- Job: hold the foot of one upright hearth post in a vacuum furnace, so that the post can be lifted out for service.
- Datum: the chamber's horizontal axis.
- Post: round, 19.05 mm, of molybdenum, with a 1 mm chamfer round its foot; its centre is 115 mm to the side of the axis and its foot stands 430 mm below it.
- Chamber wall: water-cooled steel, bore 914.4 mm. The socket is fixed to it for good.
- Above: a hot steel shell, of 412.65 mm outside radius and on the same axis when cold, must not be touched. At full heat its radius grows by 4.3 mm, and its axis climbs by 5.3 mm as it grows on its rails.
- Load: 1,335 N straight down, if the whole charge is set over one post.
- Environment: vacuum of 10⁻⁴ mbar, so no gas may stay trapped; the post brings heat from above.
- Quantity: 72 a year.

The post needs a flat, upright seat on a wall that curves away beneath it. I use 31.75 mm stainless bar, which welds to the steel wall and needs no paint in the vacuum. It is sawn and its foot milled to the 457.2 mm radius of the bore, so it sits without packing.

The hole is 19.5 mm, 26 mm deep, with a flat floor 430 mm below the axis. The 0.45 mm of play lets the post lift out and lets gas escape from under it; the post can lean by about 1°. A wall of 6.1 mm remains round the hole and at least 9.8 mm under it. On the post's foot, 1,335 N gives only about 6 MPa.

The top ends 404 mm below the axis. At the socket's inner edge that clears the shell by 3.4 mm when cold, so it can hardly be taller. At full heat the gap is 4.3 mm, as the shell climbs by more than it grows.

The model, in FreeCAD:

```python
"""Hearth socket."""

import FreeCAD as App
import Part
from FreeCAD import Vector

BORE = 914.4
HEARTH_X = 115
SOCKET_D, SOCKET_BORE, SOCKET_TOP, SOCKET_FLOOR = 31.75, 19.5, -404, -430
DOWN = Vector(0, -1, 0)

drill_from = Vector(HEARTH_X, SOCKET_TOP, 0)
socket = Part.makeCylinder(SOCKET_D / 2, 60, drill_from, DOWN)
socket = socket.common(Part.makeCylinder(BORE / 2, 100, Vector(0, 0, -50)))
socket = socket.cut(Part.makeCylinder(SOCKET_BORE / 2, SOCKET_TOP - SOCKET_FLOOR, drill_from, DOWN))

result = socket
Part.show(result)
```
